Between a tool plate and each of two 19 mm guide rods goes an end piece, 1,000 a year. On one side it stands in a 25.2 mm socket 4.5 mm deep and takes an M8 screw that enters by 10 mm; 21 mm from that socket's floor it meets the guide rod's end, which has an 11 mm hole 4 mm deep, then M10 x 1 to 22 mm. It is tightened to 15 N m and must stay reachable in the 15.5 mm gap behind the plate, its rear end may run into a 19.05 mm bush, and the tool's weight bends the joint with 4.1 N m.

Its job is to turn a hard, chromed rod into something that can be bolted to a plate. It is turned from 303 stainless, as it sits in the open.

The 25 mm collar, 10 mm long, fills the socket and gives the plate a broad seat. Behind it the neck is 18.9 mm, so it can enter the bush, with two flats 16 mm across for a spanner in the gap. A 10.97 mm spigot centres the rod; a relief with fully rounded corners and 13 mm of M10 x 1 follow.

15 N m gives about 15/(0.2 x 0.01) = 7.5 kN of preload. Over the ring where neck and rod meet, that joint opens only at about 24 N m, against 4.1 N m of load. The M8 thread is 12.5 mm deep, and its drilled hole stops short of the spigot.

The part in build123d (millimetres):

```python
"""Guide head."""

import math
from collections import namedtuple
from build123d import *

Thread = namedtuple("Thread", "d pitch drill")
M8 = Thread(8, 1.25, 6.8)
M10_FINE = Thread(10, 1, 9)
TAP_RUN = 2.5  # pitches of drilled hole under a blind thread
MOUTH = 0.35  # chamfer at the mouth of a tapped hole
DRILL_POINT = 140
LEAD = 0.5  # lead-in chamfer
EDGE = 0.3  # broken edge
Screw = namedtuple("Screw", "thread length head_d head_h key clear counterbore seat")  # seat: from the plate's rear face
GUIDE_SCREW = Screw(M8, 16, 13, 8, 6, 9, 14.5, 10.5)  # ISO 4762
SPIGOT_D = 10.97
SPIGOT_L = 3
RELIEF_D, RELIEF_L = 8.5, 3
RELIEF_R = (M10_FINE.d - RELIEF_D) / 2  # both corners fully rounded, against fatigue
MALE_L = 13
HEAD_D, COLLAR_L, COLLAR_CHAMFER = 25, 10, 0.8
NECK_D, NECK_L, NECK_FLATS = 18.9, 11, 16
HEAD_L = COLLAR_L + NECK_L
HEAD_THREAD_L = 12.5
DOWN = (Align.CENTER, Align.CENTER, Align.MAX)


def point_length(d):
    return d / 2 / math.tan(math.radians(DRILL_POINT / 2))


def drill_depth(thread, length):
    return math.ceil(length + TAP_RUN * thread.pitch)


def plain_hole(d, depth, lead=0.0, lead_depth=None):
    """A flat-bottomed hole down from each current location, with a lead-in."""
    Cylinder(d / 2, depth, align=DOWN, mode=Mode.SUBTRACT)
    if lead:
        Cone(d / 2, d / 2 + lead, lead_depth or lead, align=DOWN, mode=Mode.SUBTRACT)


def drilled_hole(d, depth, lead=0.0):
    """A hole down from each current location that ends in the drill's point."""
    plain_hole(d, depth, lead)
    with Locations((0, 0, -depth)):
        Cone(0, d / 2, point_length(d), align=DOWN, mode=Mode.SUBTRACT)


def tapped_hole(thread, length, lead=MOUTH):
    """A blind thread down from each current location, over its drilled hole."""
    plain_hole(thread.d, length, lead)
    drilled_hole(thread.drill, drill_depth(thread, length))


def spanner_flats(d, across, z, length, ramp=False):
    """Two flats on a round of diameter d, up from z; with a ramp they lead in and run out at 45 degrees."""
    flat, rise = across / 2, (d - across) / 2 + 1
    start = [(flat, z + EDGE), (flat - EDGE, z)] if ramp else [(flat, z)]
    with BuildSketch(Plane.YZ) as cut:
        with BuildLine():
            Polyline(*start, (flat + rise, z), (flat + rise, z + length + (rise if ramp else 0)), (flat, z + length), close=True)
        make_face()
        mirror(about=Plane.YZ)
    extrude(cut.sketch, amount=d, both=True, mode=Mode.SUBTRACT)


def half_section(points):
    """The half section through (diameter, z) points, to be revolved about z."""
    with BuildSketch(Plane.XZ) as section:
        with BuildLine():
            Polyline([(d / 2, z) for d, z in points], close=True)
        make_face()
    return section.sketch


def male_end(z, spigot_l):
    """Spigot and M10 x 1 thread, rising from a shoulder at z: (diameter, z) points."""
    relief = z + spigot_l
    tip = relief + RELIEF_L + MALE_L
    flank = (M10_FINE.d - RELIEF_D) / 2
    return [(SPIGOT_D, z), (SPIGOT_D, relief - LEAD), (M10_FINE.d, relief), (M10_FINE.d, tip - flank), (RELIEF_D, tip), (0, tip)]


def thread_relief(z):
    """The round-cornered relief between spigot and thread, up from z."""
    with BuildSketch(Plane.XZ) as section:
        with Locations((RELIEF_D / 2 + RELIEF_R, z + RELIEF_L / 2)):
            SlotOverall(RELIEF_L, 2 * RELIEF_R, rotation=90)
    revolve(section.sketch, Axis.Z, mode=Mode.SUBTRACT)


with BuildPart() as head:
    revolve(half_section([(0, 0), (HEAD_D - 2 * EDGE, 0), (HEAD_D, EDGE), (HEAD_D, COLLAR_L - COLLAR_CHAMFER),
                          (HEAD_D - 2 * COLLAR_CHAMFER, COLLAR_L), (NECK_D, COLLAR_L), (NECK_D, HEAD_L - EDGE),
                          (NECK_D - 2 * EDGE, HEAD_L), *male_end(HEAD_L, SPIGOT_L)]), Axis.Z)
    thread_relief(HEAD_L + SPIGOT_L)
    spanner_flats(NECK_D, NECK_FLATS, COLLAR_L, NECK_L)
    with Locations(Plane.YX):
        tapped_hole(GUIDE_SCREW.thread, HEAD_THREAD_L)

result = head.part
```
